Under a robot's elbow there is an access hole to the screw on the motor shaft. This part closes it and keeps the reducer's grease in.
- Hole in the cast arm: Ø54, 12.5 mm deep, with a 0.5 mm lead-in.
- The face round the hole has four M3 threads on Ø65. It lies in a recess Ø76, 11 mm deep, and nothing may project from the recess.
- The shaft screw ends more than 20 mm above the face.
- Seal: an O-ring of 50 mm bore and 2 mm cord.
- Load: grease only, without pressure.
- Fitters must get it out from below, past the grip of the seal, without prying on the casting.
- 1,200 a year.

Sealing on the bore rather than the face keeps the grease in even if a screw loosens a little. So the cap is a lid with a spigot, turned from 6061 in a form that needs only drilling and tapping afterwards.

The spigot is Ø53.94 and 7 mm high. Its groove has a root of Ø50.8, which leaves 1.6 mm for the 2 mm cord: 20% squeeze. The groove starts 2 mm above the lid, past the hole's lead-in.

The lid is Ø73 x 3 mm. With M3 heads below it, 6 mm of the 11 mm recess is used.

A seal on a bore holds the cap fast, and a flush lid offers no edge to pull. A blind M4 thread in the middle, 6 mm deep, takes a screw as a puller. Lid and spigot together are 10 mm thick, so the thread doesn't pierce the grease room.

CAD program (FreeCAD, mm):

```python
"""Elbow cap."""

import math
import FreeCAD as App
import Part
from FreeCAD import Vector


def polar(radius, angle, x=0, y=0):
    return x + radius * math.cos(math.radians(angle)), y + radius * math.sin(math.radians(angle))


def circle_of(pcd, count, start=0, x=0):
    return [polar(pcd / 2, start + 360 * k / count, x) for k in range(count)]


def slope(angle):
    return math.tan(math.radians(angle))


LEAD_IN = 0.5  # chamfer at seats and spigots
PLAY = 0.03  # off the radius of the spigot
PITCH = {3: 0.5, 4: 0.7, 5: 0.8, 6: 1, 10: 1.5}
CLEAR = {3: 3.4, 4: 4.5, 5: 5.5, 6: 6.6}
ELBOW_BORE = 54
ELBOW_CAP_D, ELBOW_CAP_T, ELBOW_CAP_SCREWS = 73, 3, circle_of(65, 4, 45)
ELBOW_CAP_PULLER = 6
ELBOW_CAP_SPIGOT, ELBOW_CAP_GROOVE = 7, (2, 4.5, 50.8)  # height; from, to and root of the O-ring's groove


def turned(profile):
    """A piece of revolution about z, from its corners (radius, z)."""
    points = [Vector(r, 0, z) for r, z in profile]
    face = Part.Face(Part.makePolygon(points + points[:1]))
    return face.revolve(Vector(0, 0, 0), Vector(0, 0, 1), 360)


def tapped(size, depth):
    """The room of a blind thread down from z = 0; the drill goes two pitches further."""
    core, floor = (size - PITCH[size]) / 2, depth + 2 * PITCH[size]
    return turned([(0, 0), (size / 2, 0), (size / 2, -depth), (core, -depth), (core, -floor), (0, -floor - core * slope(31))])


def from_below(shape, z):
    return shape.transformed(App.Placement(Vector(0, 0, z), App.Rotation(Vector(1, 0, 0), 180)).toMatrix())


def elbow_cap_profile():
    r, rim, (low, high, root) = (ELBOW_BORE - 2 * PLAY) / 2, ELBOW_CAP_D / 2, ELBOW_CAP_GROOVE
    lid = [(0, -ELBOW_CAP_T), (rim - LEAD_IN, -ELBOW_CAP_T), (rim, LEAD_IN - ELBOW_CAP_T), (rim, 0)]
    groove = [(r, low), (root / 2, low), (root / 2, high), (r, high)]
    return [*lid, (r, 0), *groove, (r, ELBOW_CAP_SPIGOT - LEAD_IN), (r - LEAD_IN, ELBOW_CAP_SPIGOT), (0, ELBOW_CAP_SPIGOT)]


cap = turned(elbow_cap_profile())
for x, y in ELBOW_CAP_SCREWS:
    cap = cap.cut(Part.makeCylinder(CLEAR[3] / 2, ELBOW_CAP_T + 2, Vector(x, y, -ELBOW_CAP_T - 1)))
cap = cap.cut(from_below(tapped(4, ELBOW_CAP_PULLER), -ELBOW_CAP_T))

result = cap
Part.show(result)
```
